A robot blows ozone-laden lamp air down through a carbon cartridge and out under its base. This part holds the cartridge and carries the blower. Datum: the base plate's upper face, at the centre of the cartridge's opening.

- Cartridge: 62 x 62 x 120 mm, pushed up from below until its foot is 5 mm under the datum. It must not reach the blower.
- Round it runs foam tape, 1.5 mm thick, from 80 to 90 mm above the datum. Squeeze it by 25 to 40%, without scraping it off on the way in.
- Blower: a 60 mm square frame on top, outlet down, 57 mm opening. M4 screws on a 50 mm square reach 8 mm into this part.
- Base: 5 mm thick, with a 64 mm square opening for the cartridge, and M4 threads 42 mm to front and rear of centre.
- Air up to 80 °C, about 150 Pa above the room.
- 300 a year.

The tape needs a gap of about 1 mm where it ends up, but a wide mouth where it enters. A moulding's draft gives exactly that, so I mould the box in flame-retardant ABS with 1° on its walls.

The base spoils the way in, though: the tape measures 65 mm across, so the 64 mm opening squeezes it by a third at its edge and may scrape it off. That opening must be cut to 66 mm before the base is made; the housing's walls still stand wholly on the plate.

Inside it measures 67 mm square at the mouth. At the tape the gap is 1.10 to 0.93 mm, which squeezes the foam by 26 to 38%. The wall is 2.5 mm; the air at 80 °C is about as hot as I would let this ABS run.

Four 9 mm bosses hang below the roof at the blower's screws. They give the threads 10 mm of depth, and their ends stop the cartridge after 0.3 mm of play. The roof is open to 54 mm between them.

Two 4 mm thick ears at the foot take the base screws outside the walls.

The part in CadQuery (millimetres):

```python
"""Filter housing."""

import cadquery as cq

BASE_T = 5
DUCT_WALL = 2.5
FILTER_W = 62
FILTER_H = 120
FILTER_EARS = 42
FAN_W = 60
FAN_PITCH = 50
BOSS_H = 10
EAR_T = 4
CLEAR = {3: 3.4, 4: 4.5, 5: 5.5, 6: 6.6, 8: 9}

FILTER_TOP = FILTER_H - BASE_T + 0.3 + BOSS_H


def rounded(width, height, radius):
    return cq.Sketch().rect(width, height).vertices().fillet(radius)


def filter_room(wall):
    side = FILTER_W + 5 + 2 * wall
    return (
        cq.Workplane("XY")
        .placeSketch(rounded(side, side, 2.5 + wall))
        .extrude(FILTER_TOP - DUCT_WALL + wall, taper=1)
    )


ears = (
    cq.Workplane("XY")
    .placeSketch(rounded(30, 2 * FILTER_EARS + 10, 4))
    .extrude(EAR_T, taper=1)
    .faces(">Z")
    .workplane(origin=(0, 0, EAR_T))
    .pushPoints([(0, -FILTER_EARS), (0, FILTER_EARS)])
    .hole(CLEAR[4])
)

# bosses, which also stop the filter
bosses = (
    cq.Workplane("XY", origin=(0, 0, FILTER_TOP - BOSS_H))
    .rarray(FAN_PITCH, FAN_PITCH, 2, 2)
    .circle(9 / 2)
    .extrude(BOSS_H, taper=-1)
)

housing = (
    filter_room(DUCT_WALL)
    .union(ears)
    .cut(filter_room(0))
    .union(bosses)
    .faces(">Z")
    .workplane(origin=(0, 0, FILTER_TOP))
    .pushPoints([(0, 0)])
    .hole(FAN_W - 6)
    .faces(">Z")
    .workplane(origin=(0, 0, FILTER_TOP))
    .rarray(FAN_PITCH, FAN_PITCH, 2, 2)
    .hole(4, BOSS_H)
)

result = housing
```
